Chips and coolant must not reach the wedges through the middle of a two-jaw lathe chuck, though 45 mm bar must be able to pass. Depths count from the chuck's face. The body offers a seat 83 mm across and 7 mm deep, four M5 threads on a 71 mm circle at 60, 120, 240 and 300 degrees, and a 58 mm hole behind. A plunger with a 56.4 mm bore moves there, its front edge between depths 22 and 39.5; a nut inside it comes as near as 44.3. Two opposed jaws slide in guides 35 mm wide. Their raised seats come within 34.8 mm of the axis, and their lower heels, at depth 17.5, end between 32 and 28.3 mm from it. A removable plug, with a 54.3 mm rim 2 mm thick and a 51.8 mm body, closes the middle. Quantity: 600 a year.

There are two ways in for chips: round the plunger's moving edge, and down the guides behind the jaws. One turned piece of C45, blackened, can close both to gaps of 0.5 mm or less; it carries no grip. Such gaps keep out all but the finest chips, but not coolant, so an O-ring closes the one round the plunger.

The guides have no room for a seal. It would have to stay on the heels when the jaws are open, so beyond 32 mm from the axis, and clear the seats when they are shut, at 34.8 mm. Of those 2.8 mm the 1.5 mm round at the seats' foot leaves 1.3 mm flat, less than the thickness of a 1.5 mm cord. Nor can the heels grow inward: shut, they end 0.3 mm from the sleeve. Some fine chips and coolant will therefore get through the guides to the wedges, so the cover misses the need. Coolant can also seep past the nut, which turns in the plunger with 0.2 mm of room and no seal, and reach the wedges from behind; the cover cannot stop that. The lead engineer must choose: jaws redrawn with seats that end about 3 mm further out, to make room for rubber seals on heels and guide walls, together with a nut sealed both in the plunger and on the drawtube that pulls it, or a chuck that lets some coolant in. Without those seals the wedges must be greased daily, through the nipples in the jaws, with a molybdenum grease that water does not wash out; that limits the harm but does not keep coolant out.

A sleeve 56 mm outside and 52 mm inside enters the plunger with 0.2 mm of room all round. It ends at 43.5 mm depth, so it still overlaps the plunger by 4 mm at full travel and stays 0.8 mm off the nut at the other end.

A groove in the sleeve, 2 mm wide and 1.05 mm deep, takes an O-ring 53 x 1.5 of NBR. The plunger's bore squeezes it by 1.5 - 1.05 - 0.2 = 0.25 mm. The groove lies between depths 40.7 and 42.7, so the ring stays in the bore over the whole travel. The plunger's designer is asked for a lead-in at the bore's front edge, 1 mm long and opening to 57.2 mm, and for a bore smooth to Ra 0.4. The cover is fitted with the ring greased and the jaws open, as shut heels would catch the ring.

The disc is 82.88 mm across and 7 mm thick, flush with the face. Flats 66 mm apart clear the jaws' seats by 1.8 mm when shut. Below the disc two lugs, 34 mm wide, fill the guides down to 17 mm. The heels run under them with 0.5 mm of room and 1 to 4.7 mm of overlap.

The mouth is stepped for the plug's rim, and a tapered lead-in behind it guides a seal into the bore. The screw heads are sunk.

The part in build123d (millimetres):

```python
"""Cover."""

from build123d import *

ROOM = 0.4  # between faces that only pass each other
EDGE = 0.5  # chamfer on edges and at the mouths of holes
CLEAR = {5: 5.5, 6: 6.6, 12: 13.5}
FACE_ANGLES = (60, 120, 240, 300)
GUIDE_W = 35
TEE_FLOOR = -17.5
COVER_D = 83
COVER_T, COVER_FLATS, COVER_PLAY = 7, 66, 0.12  # the flats clear the master jaws
LUG_W, LUG_Z, LUG_R = GUIDE_W - 2 * EDGE, TEE_FLOOR + EDGE, 5  # two lugs fill the guides down to the jaws' heels
THROUGH_D, SLEEVE_D, COVER_L = 52, 56, 43.5
SEAL_D, SEAL_W, SEAL_Z = 53.9, 2, -41.7  # groove for an O-ring 53 x 1.5, which seals in the plunger's bore
COVER_SCREW = 5
COVER_PCD = 71
COVER_SINK_D = 9.5
COVER_SINK = 5.5
PLUG_D = 54.5
PLUG_RIM = 2
LEAD_IN = 2
DOWN = (Align.CENTER, Align.CENTER, Align.MAX)


def circle_of(pcd, angles, z=0):
    return [Pos(0, 0, z) * Rot(0, 0, a) * Pos(pcd / 2, 0, 0) for a in angles]


def turned(outline):
    """The blank that an outline of (radius, z) sweeps."""
    with BuildPart() as blank:
        with BuildSketch(Plane.XZ):
            Polygon(*outline, align=None)
        revolve(axis=Axis.Z)
    return blank.part


r, bore, sleeve = (COVER_D - COVER_PLAY) / 2, THROUGH_D / 2, SLEEVE_D / 2
with BuildPart() as cover:
    add(turned([(bore, -COVER_L), (sleeve - EDGE, -COVER_L), (sleeve, EDGE - COVER_L),
                (sleeve, SEAL_Z - SEAL_W / 2), (SEAL_D / 2, SEAL_Z - SEAL_W / 2),
                (SEAL_D / 2, SEAL_Z + SEAL_W / 2), (sleeve, SEAL_Z + SEAL_W / 2), (sleeve, -COVER_T),
                (r - EDGE, -COVER_T), (r, EDGE - COVER_T), (r, 0), (PLUG_D / 2 + EDGE / 2, 0), (PLUG_D / 2, -EDGE / 2),
                (PLUG_D / 2, -PLUG_RIM), (bore + EDGE, -PLUG_RIM), (bore, -PLUG_RIM - LEAD_IN)]))
    with BuildSketch(Plane.XY.offset(-COVER_T)) as lugs:
        Circle(sleeve + ROOM / 2)
        Rectangle(COVER_FLATS, LUG_W)
        fillet(lugs.vertices().sort_by_distance((0, 0, 0))[:4], LUG_R)
        Circle(sleeve, mode=Mode.SUBTRACT)
    extrude(amount=LUG_Z + COVER_T)
    Box(COVER_FLATS, COVER_D, COVER_L, align=DOWN, mode=Mode.INTERSECT)
    with Locations(circle_of(COVER_PCD, FACE_ANGLES)):
        CounterBoreHole(CLEAR[COVER_SCREW] / 2, COVER_SINK_D / 2, COVER_SINK)

result = cover.part
```
